A multicopter's boom, a 20 mm carbon tube, needs an end fitting that folds 90° sideways on a hinge block and locks straight; 240 a year. Put x = 0 at the joint face, x outward along the tube's axis, y toward the latch. The block's face spans y -11.5 to 17 and z ±11.5. Its two lugs stand 13 mm apart round a 4 mm upright pin at x -5, y -18, with a greased 4.5 x 1.5 mm O-ring on each inner side. At y 7 an upright latch has a window 8.4 mm wide over a bar, topped at z -6.3, with a 14° wedge on its far side through x -8.5, z -9; the room to reach it is 9 mm wide, z -9.25 to 5.6, 16 mm deep. Wires pass in a 12.6 mm pressed liner, 5 mm long, at y -3.2. Flight bends the joint upward with 12 N m, a landing with 55, which pulls on the latch with about 1.9 kN.

Flight and landing both press the joint shut at the top, where a 5 mm flange bears on the block, and pull it open at the bottom. So the hook's barb points down and bites 2.7 mm behind the bar.

The hook decides the material. Its shank is 7.2 x 6.9 mm. With 1.9 kN acting 7.6 mm below its centre, bending gives about 250 MPa and tension 38. The R2 fillets raise that to an estimated 455 MPa, close to the 503 of 7075-T6, so it must be tested. Softer 6061 would yield.

I mill it in one piece. The knuckle is 12.8 mm thick, with a seat 1.15 mm deep in each face that squeezes the O-rings by 17 %. A heel on it meets the block at 90° and stops the fold. The tube enters 23.5 mm, in a clamp slit on one side with two M2.5 pinch screws. A dog-point M3 screw below keys the tube, so it can't turn or creep out.

The model, in CadQuery:

```python
"""Boom sleeve."""

import math
import cadquery as cq

TUBE_D = 20
CLEAR = {2: 2.4, 2.2: 2.5, 2.5: 2.9, 2.9: 3.2, 3: 3.4}
LEAD_IN = 0.4
SOCKET_R, EAR_HALF, EAR_OUT, EAR_LONG, EAR_HOLE, EAR_R, RIB_OUT = 11.5, 4, 17.5, 13, 14.5, 3, 12
EAR_SCREWS, EAR_CORNER, SOCKET_FLAT, LOCK_FROM_END, LOCK_HOLE = (3.5, 9.5), 2.4, 8, 14, (3, 2)
SLIT, SAW_R, SAW_OUT, SAW_IN = 1, 12.5, 21, 9.5  # the saw's centre: beside the axis, and in from the mouth
BLOCK_HALF = 11.5
BLOCK_OUT = 17
PIVOT = (-5, -18)
PIN_D = 4
KNUCKLE_R = 5
KNUCKLE_HALF = 6.4
HINGE_RING = (4.5, 1.5)
HINGE_RING_SEAT = 1.15
FLANGE = 5
SLEEVE_END = 28.5
LATCH_AT = (-6, 7)
LATCH_SIZE = (6, 12)
LATCH_PLAY = 0.15
WEDGE_ANGLE = 14
WEDGE_FOOT = -10.5
TONGUE_Y, TONGUE_Z, TONGUE_LONG, TONGUE_TIP, TONGUE_FILLET, TONGUE_EDGE = (3.3, 10.5), (-3.5, 3.4), 15.3, (5.5, 1.5), 2, 1.6
BARB_Z = -9
BARB_LAND = 1
BARB_ANGLE = 40
LOOM_Y = -3.2
SLEEVE_WAY = 12.5


def clamp_section():
    """Across a tube clamp: the round socket, its flats above and below, and its ears."""
    turn = 2 * math.atan(SOCKET_FLAT / 2 / SOCKET_R)
    flat_y, flat_z = SOCKET_R * math.sin(turn), SOCKET_R * math.cos(turn)
    # centre of the fillet between ear and socket
    cy, cz = math.sqrt((SOCKET_R + EAR_R) ** 2 - (EAR_HALF + EAR_R) ** 2), EAR_HALF + EAR_R
    k = SOCKET_R / (SOCKET_R + EAR_R)
    return (
        cq.Workplane("YZ", origin=(FLANGE, 0, 0))
        .moveTo(EAR_OUT, 0)
        .lineTo(EAR_OUT, EAR_HALF)
        .lineTo(cy, EAR_HALF)
        .tangentArcPoint((k * cy, k * cz), relative=False)
        .tangentArcPoint((flat_y, flat_z), relative=False)
        .lineTo(SOCKET_FLAT / 2, SOCKET_R)
        .lineTo(-SOCKET_FLAT / 2, SOCKET_R)
        .lineTo(-flat_y, flat_z)
        .tangentArcPoint((-SOCKET_R, 0), relative=False)
        .mirrorX()
    )


def ear_plan():
    """A 20 mm clamp from above: the ears stand at the mouth, and a low rib runs on behind them, into the flange."""
    ear_back = SLEEVE_END - EAR_LONG
    return (
        cq.Workplane("XY")
        .polyline([(SLEEVE_END, -RIB_OUT), (SLEEVE_END, EAR_OUT), (ear_back, EAR_OUT), (ear_back, RIB_OUT),
                   (FLANGE, RIB_OUT), (FLANGE, EAR_OUT + 1), (FLANGE - 1, EAR_OUT + 1), (FLANGE - 1, -RIB_OUT)])
        .close()
        .extrude(SOCKET_R + 1, both=True)
        .edges("|Z").filter(lambda e: abs(e.Center().y - RIB_OUT) < 0.01).fillet(EAR_R)
        .edges("|Z").filter(lambda e: abs(e.Center().y - EAR_OUT) < 0.01).fillet(EAR_CORNER)
    )


def tube_clamp():
    """The outside of a 20 mm clamp along x, its ears toward y."""
    return clamp_section().extrude(SLEEVE_END - FLANGE).intersect(ear_plan())


def wedge_x(z):
    """Where the wedge face lies at a height, with the latch home against the front of its pocket."""
    return LATCH_AT[0] - LATCH_SIZE[0] / 2 + LATCH_PLAY + (z - WEDGE_FOOT) * math.tan(math.radians(WEDGE_ANGLE))


def tongue():
    """The hook on a sleeve's flange. Its barb points down, to the side that lift and landing pull apart."""
    (inner, outer), (low, high), (taper, narrower), top = TONGUE_Y, TONGUE_Z, TONGUE_TIP, TONGUE_Z[1] + TONGUE_FILLET
    land = wedge_x(BARB_Z) - BARB_LAND
    side = (
        cq.Workplane("XZ")
        .polyline([(1, BARB_Z), (1, top + 1), (0, top + 1), (0, high), (-TONGUE_LONG, high),
                   (-TONGUE_LONG, BARB_Z + (TONGUE_LONG + land) * math.tan(math.radians(BARB_ANGLE))),
                   (land, BARB_Z), (wedge_x(BARB_Z), BARB_Z), (wedge_x(low), low), (0, low), (0, BARB_Z)])
        .close()
        .extrude(-outer)
        .edges("|Y")
        .filter(lambda e: abs(e.Center().z - low) < 0.01 or (abs(e.Center().z - high) < 0.01 and e.Center().x > -1))
        .fillet(TONGUE_FILLET)
    )
    bar = (
        cq.Workplane("XY")
        .box(TONGUE_LONG + 1, outer - inner, top - BARB_Z, centered=False)
        .edges("|X").fillet(TONGUE_EDGE)
        .translate((-TONGUE_LONG, inner, BARB_Z))
    )
    tip = (  # so that it swings through the latch's window
        cq.Workplane("XY")
        .polyline([(taper - TONGUE_LONG, outer), (-TONGUE_LONG, outer), (-TONGUE_LONG, outer - narrower)])
        .close()
        .extrude(BLOCK_HALF, both=True)
    )
    return side.intersect(bar).cut(tip)


(px, py), heel, thick = PIVOT, -PIVOT[1] - BLOCK_HALF, KNUCKLE_HALF

flange = (
    cq.Workplane("YZ")
    .polyline([(-BLOCK_HALF - EAR_R - 1, thick), (-BLOCK_HALF, thick), (-BLOCK_HALF, BLOCK_HALF), (BLOCK_OUT, BLOCK_HALF),
               (BLOCK_OUT, -BLOCK_HALF), (-BLOCK_HALF, -BLOCK_HALF), (-BLOCK_HALF, -thick), (-BLOCK_HALF - EAR_R - 1, -thick)])
    .close()
    .extrude(FLANGE)
    .edges("|X")
    .filter(lambda e: abs(e.Center().z) < thick + 0.01 and e.Center().y > -BLOCK_HALF - 0.01)
    .fillet(EAR_R)
)

knuckle = (  # its heel meets the block when the tube is folded
    cq.Workplane("XY")
    .polyline([(FLANGE, -BLOCK_HALF), (0, -BLOCK_HALF), (0, py + KNUCKLE_R), (px - 3, py + KNUCKLE_R), (px - heel, py - 1.5),
               (px - heel, py - KNUCKLE_R), (px + 3, py - KNUCKLE_R), (FLANGE, py + 2)])
    .close()
    .extrude(thick, both=True)
    .edges("|Z").filter(lambda e: abs(abs(e.Center().x - px) - 3) < 0.01).fillet(4)
    .edges("|Z").filter(lambda e: e.Center().x < px - heel + 0.01 and e.Center().y < py - 4).fillet(0.5)
)

# A flat-bottomed bore with a lead-in.
tube_seat = (
    cq.Workplane("XY")
    .polyline([(SLEEVE_END, 0), (SLEEVE_END, TUBE_D / 2 + LEAD_IN), (SLEEVE_END - LEAD_IN, TUBE_D / 2),
               (FLANGE, TUBE_D / 2), (FLANGE, 0)])
    .close()
    .revolve(360, (0, 0, 0), (1, 0, 0))
)

# What the slitting saw takes, in the plane of the slit.
saw_cut = (
    cq.Workplane("XY")
    .center(SLEEVE_END, SAW_OUT)
    .slot2D(2 * SAW_IN + 2 * SAW_R, 2 * SAW_R)
    .extrude(SLIT / 2, both=True)
)

# Pinch screws from above, and the dog-point screw below that locks the tube.
screws = [(SLEEVE_END - s, EAR_HOLE) for s in EAR_SCREWS]
clearance = cq.Workplane("XY").pushPoints(screws).circle(CLEAR[2.5] / 2).extrude(EAR_HALF)
threads = cq.Workplane("XY").pushPoints(screws).circle(2.5 / 2).extrude(-EAR_HALF)
lock = (
    cq.Workplane("XY", origin=(SLEEVE_END - LOCK_FROM_END, 0, -SOCKET_R))
    .circle(LOCK_HOLE[0] / 2)
    .extrude(LOCK_HOLE[1])
)

loom_way = cq.Workplane("YZ").center(LOOM_Y, 0).circle(SLEEVE_WAY / 2).extrude(FLANGE + 1)

# The reamed pin hole, with a ring seat at each end.
floor = KNUCKLE_HALF - HINGE_RING_SEAT
ring_r, pin_r = HINGE_RING[0] / 2 + HINGE_RING[1], (PIN_D + 0.03) / 2
pin_hole = (
    cq.Workplane("XZ", origin=(px, py, 0))
    .polyline([(0, thick), (ring_r, thick), (ring_r, floor), (pin_r + LEAD_IN, floor), (pin_r, floor - LEAD_IN),
               (pin_r, -floor), (ring_r, -floor), (ring_r, -thick), (0, -thick)])
    .close()
    .revolve(360, (0, 0, 0), (0, 1, 0))
)

result = (
    flange
    .union(tube_clamp())
    .union(knuckle)
    .union(tongue())
    .cut(tube_seat)
    .cut(saw_cut)
    .cut(lock)
    .cut(clearance)
    .cut(threads)
    .cut(loom_way)
    .cut(pin_hole)
)
```
